Running surface for the inboard half of a small robot's road wheel. It rolls on the inside of a plastic link track, over joints every 8.2 mm, and should soften that clatter.

- Rim: 43 mm diameter at the flange, drafted to 42.7 mm at the open side, 9 mm wide, open at one side and closed by a 46 mm flange at the other.
- Rolling diameter 50 mm, which sets the track's path.
- Load on this tyre: 33 N at most, when the track is stalled.
- It must not creep round or off the rim.
- Dry indoor floors, dust, and traces of silicone grease from the hub.
- 30,000 a year.

Rim and rolling diameter leave 3.5 mm of height, enough for solid rubber to cushion the link joints. Natural rubber is resilient, and the silicone grease does not swell it. It is compression-moulded as a plain ring, so the tool stays simple.

The bore is 43.1 mm, which leaves a film for glue on the drafted rim: 0.05 mm thick at the flange and 0.2 mm at the open side, so the glue must be a grade that fills 0.2 mm. Glue stops it creeping, and the flange locates it sideways. It is 9 mm wide, like the seat.

Both outer edges are rounded to 0.8 mm, so that a link which shifts sideways meets no sharp corner. The open face is recessed by 0.5 mm out to 46 mm diameter.

The part in FreeCAD (millimetres):

```python
"""Inner tyre."""

import FreeCAD as App
import Part
from FreeCAD import Vector

WHEEL_D = 50
RIM_D = 43
INNER_TYRE_W = 9
TYRE_EDGE_R = 0.8
TYRE_BORE = RIM_D + 0.1  # glued on
TYRE_STEP_D, TYRE_STEP = 46, 0.5


def half_section(points):
    """A closed outline of (radius, z), to be revolved about z."""
    corners = [Vector(r, 0, z) for r, z in points]
    return Part.Face(Part.makePolygon(corners + corners[:1]))


width = INNER_TYRE_W

ring = half_section([
    (TYRE_BORE / 2, -width),
    (WHEEL_D / 2, -width),
    (WHEEL_D / 2, 0),
    (TYRE_STEP_D / 2 + TYRE_STEP, 0),
    (TYRE_STEP_D / 2, -TYRE_STEP),
    (TYRE_BORE / 2, -TYRE_STEP),
]).revolve(Vector(0, 0, 0), Vector(0, 0, 1), 360)
rims = [e for e in ring.Edges if isinstance(e.Curve, Part.Circle) and e.Curve.Radius > WHEEL_D / 2 - 0.1]
ring = ring.makeFillet(TYRE_EDGE_R, rims)

result = ring
Part.show(result)
```
